One small pin does two jobs at the back of a lock's key plug: it keeps the plug's nut from unscrewing, and it pushes the ear of the tailpiece round when the key turns.

Measure from the plug's rear face. The pin lies parallel to the plug's axis, 3.95 mm off it, in a 2.5 mm bore 12.2 deep with a drill point. Behind the face, the ear sweeps past from 0.1 to 1.6. The nut's end wall lies from 1.8 to 3.0 and has notches 1.6 wide at the pin's radius.

A coil spring at the bottom of the bore pushes the pin out. It is 2.2 mm outside and 1.7 inside, 7 long as fitted, with 14 coils of 0.25 wire that must not be crushed. To set the nut, the fitter presses the pin in until the notch is free.

The key may put 1.5 N m on the ear. 200,000 a year, in damp air.

At 3.95 mm from the axis, 1.5 N m puts 380 N on the pin's flank, 0.85 mm outside the plug. On a 2.4 mm diameter the bending stress is 380 x 0.85/1.36 = 240 MPa. Stainless 420, turned and hardened to 42 HRC, carries that and stands the rubbing and the damp.

The pin has three steps:
- The middle is 2.4 mm in diameter and 7 mm long. It stands 1.8 mm out of the plug, so it meets the ear over its whole thickness.
- The nose, 1.4 x 1.2 mm, fills the depth of the nut's notch.
- The tail, 1.4 x 5.6 mm, runs inside the spring.

Pressed in, the tail meets the drill point after 1.7 mm. That is enough to free the 1.2 mm nose, and it leaves the spring 5.3 mm long, against 3.5 mm for its coils pressed solid. Nose and tail share a diameter, and 1 - (1.4/2.4)² = 66% of the section goes to make them. A header extrudes only about 30% freely in one blow, and would not leave the shoulders square, so the pin is turned from 2.4 mm bar on a sliding-head lathe.

The model, in FreeCAD:

```python
"""Stop pin.

The origin is on the pin's axis at the root of the nose, 1.8 mm behind the plug's rear face; Z runs into the plug.
"""

import FreeCAD as App
import Part
from FreeCAD import Vector

NUT_WALL = 1.2
STOP_D = 2.4
STOP_L = 7
STOP_NOSE = 1.4
STOP_TAIL = 5.6

r, end = STOP_NOSE / 2, STOP_L + STOP_TAIL

body = Part.makeCylinder(STOP_D / 2, STOP_L)
rims = [e for e in body.Edges if isinstance(e.Curve, Part.Circle)]
body = body.makeChamfer(0.2, rims)

core = Part.makeCylinder(r, NUT_WALL + end, Vector(0, 0, -NUT_WALL))

result = body.fuse(core)
Part.show(result)
```
